A racing quadcopter's 180 g battery is strapped onto a flat top plate and must neither slide nor be dented by the screws there. Taking the frame's centre as origin and y toward the tail, button heads 5.7 mm wide and 1.65 mm high stand at (±15, 28.5) and (±15, 78), an action camera mount ends at y = -24, and the plate is at least 31 mm wide and widens to 36 mm at y = 73, with windows in pairs between about 3 and 9 mm from its middle line. This part goes between plate and battery, outdoors, 3,000 times a year.

Grip and cushioning both call for a soft sheet, so this is 3 mm self-adhesive foam. It stands 1.35 mm above the screw heads before the strap squeezes it.

The outline is cut in one stroke by a steel-rule die, which makes notches and windows free. At the middle screws the pad is notched to 11.3 mm from the middle line, 0.85 mm clear of the heads. At the tail it ends at y = 74.5, ahead of the last two. Elsewhere it is about 30 mm wide, and 33 mm at the tail, so it stays on the plate.

The front runs to a rounded point near y = -13, well clear of the camera mount. The pad's windows lie roughly over those of the plate, where the adhesive would have little to hold and the foam would only add weight.

CAD program (FreeCAD, mm):

```python
"""Battery pad."""

import math
import FreeCAD as App
import Part
from FreeCAD import Vector

PAD_T = 3
PAD_HALF = [(15, 7, 8), (15, 24.5, 0.8), (11.3, 25.5, 2.5), (11.3, 31.5, 2.5), (15, 32.5, 0.8), (14.5, 50, 60), (15, 64, 20),
            (16.5, 73.5, 1), (10, 74.5, 5)]
PAD_TIP = (0, -16, 3)
PAD_WINDOWS = [[(3.5, -3, 0.8), (9.5, 11, 8), (9.5, 21.5, 2.5), (3.5, 21.5, 2.5)],
               [(6.1, 32, 1.5), (9.3, 32, 1.5), (9.3, 48, 1.5), (6.1, 48, 1.5)],
               [(9, 52, 0.8), (9, 70, 1), (2.3, 70, 1), (2.3, 62, 3)]]


def outline(corners):
    """A face from corners (x, y, radius), each rounded by a true arc."""
    ends = []
    for before, (x, y, radius), after in zip(corners[-1:] + corners[:-1], corners, corners[1:] + corners[:1]):
        corner = Vector(x, y, 0)
        a, b = ((Vector(p[0], p[1], 0) - corner).normalize() for p in (before, after))
        half = a.getAngle(b) / 2
        reach = radius / math.tan(half)
        crown = corner + (a + b).normalize() * (radius / math.sin(half) - radius)
        ends.append((corner + a * reach, crown, corner + b * reach))
    edges = []
    for (start, crown, end), following in zip(ends, ends[1:] + ends[:1]):
        edges.append(Part.Arc(start, crown, end).toShape())
        edges.append(Part.LineSegment(end, following[0]).toShape())
    return Part.Face(Part.Wire(edges))


def mirrored(corners):
    return [(-x, y, r) for x, y, r in reversed(corners)]


def in_pairs(windows):
    return [outline(side) for window in windows for side in (window, mirrored(window))]


pad = outline([PAD_TIP] + PAD_HALF + mirrored(PAD_HALF)).extrude(Vector(0, 0, PAD_T))
pad = pad.cut([window.extrude(Vector(0, 0, PAD_T)) for window in in_pairs(PAD_WINDOWS)])

result = pad
Part.show(result)
```
